A 3D camera of about 1 kg looks down into a tote from the middle of a beam between two posts. The posts' inner faces are 865 mm apart, and at each end one M8 screw comes through the post on the beam's axis and reaches 19 mm past its face. The camera hangs on two M5 screws, 140 mm apart and level with that axis, and must be movable sideways when the cell is set up. A 5.5 mm cable should run along the back out of harm's way. Its sag should stay below 0.1 mm. 120 beams a year, for indoor use.

Sideways setting and a hidden cable both ask for slots along the whole length, and a stock 30 mm aluminium profile with 8 mm slots has them on all four sides. Nuts in the front slot take the camera's screws anywhere; the cable lies in the rear one.

Sag is small. With 37 000 mm⁴ for this section and the beam taken as merely resting at its ends, 10 N × 865³ / (48 × 70 000 × 37 000) = 0.05 mm; its own weight adds about 0.03 mm.

The beam is sawn to 865 mm, so that its ends butt squarely against the posts. The profile's core is tapped M8, 22 mm deep at each end, which gives the 19 mm of screw 3 mm to spare. The sawn edges get a 0.3 mm chamfer, as hands meet them during assembly.

CAD program (CadQuery, mm):

```python
"""Portal beam, drawn upright: z runs along it from one sawn end."""

import math
import cadquery as cq

EDGE_BREAK = 0.3  # on cut edges that a hand meets
TAP_DRILL = {8: 6.8}


def polar(r, angle, centre):
    return (centre[0] + r * math.cos(math.radians(angle)), centre[1] + r * math.sin(math.radians(angle)))


PROFILE, SLOT, SLOT_LIP, SLOT_ROOM, SLOT_DEEP = 30, 8.2, 2.2, 16.6, 9
PORTAL_SPAN = 895


def profile_section():
    """The 30 x 30 profile with 8 mm slots."""
    h, lip = PROFILE / 2, PROFILE / 2 - SLOT_LIP
    half = [(h - SLOT_DEEP, 4), (lip - 2.6, SLOT_ROOM / 2), (lip, SLOT_ROOM / 2), (lip, SLOT / 2), (h, SLOT / 2), (h, h - 2), polar(2, 30, (h - 2, h - 2))]
    face = [(x, -y) for x, y in half[::-1]] + half
    return [(x * c - y * s, x * s + y * c) for c, s in ((1, 0), (0, 1), (-1, 0), (0, -1)) for x, y in face]


BEAM = PORTAL_SPAN - PROFILE

result = (
    cq.Workplane("XY")
    .polyline(profile_section())
    .close()
    .extrude(BEAM)
    .faces("|Z")
    .edges()
    .chamfer(EDGE_BREAK)  # the sawn ends, deburred by hand
    .faces(">Z")
    .workplane(origin=(0, 0, 0))
    .cboreHole(TAP_DRILL[8], 8, 22)
    .faces("<Z")
    .workplane(origin=(0, 0, 0))
    .hole(8, 22)
)
```
